An infrared depth camera looks forward out of a serving robot's nose, and this part closes the opening in front of it.

The opening is 88 × 32 mm, with 1 mm corners, in a flat wall of 1 mm sheet. Its centre is the datum. The part goes on from inside. The camera's face, 86 × 25 mm, is centred on the opening, 7 mm behind the wall's inner face.

The camera must see through it undisturbed, but guests should not see the camera. Mop water and wet cloths reach the outside. There is no load beyond a wiping hand. 600 a year.

The material has to pass infrared and look black, which dyed acrylic does. A flat pane needs no mould: it is laser-cut from sheet.

It measures 100 × 44 mm, so it laps the opening by 6 mm all round. That band takes adhesive tape, which both holds the pane and keeps water out, so no screw holes are needed near the camera's view. A wiping hand pushes the pane away from the tape, but only lightly. Behind the wall, its cut edge stays hidden.

Two millimetres is stiff enough for wiping over a 32 mm high opening, and leaves 5 mm to the camera, less the tape's thickness. The corners have a radius of 3 mm.

The model, in CadQuery:

```python
"""Front window."""

import cadquery as cq

WINDOW_W = 88
WINDOW_H = 32
WINDOW_LAP = 6
PANE_T = 2

result = (
    cq.Workplane("XY")
    .box(
        WINDOW_W + 2 * WINDOW_LAP,
        WINDOW_H + 2 * WINDOW_LAP,
        PANE_T,
        centered=(True, True, False),
    )
    .edges("|Z")
    .fillet(3)
)
```
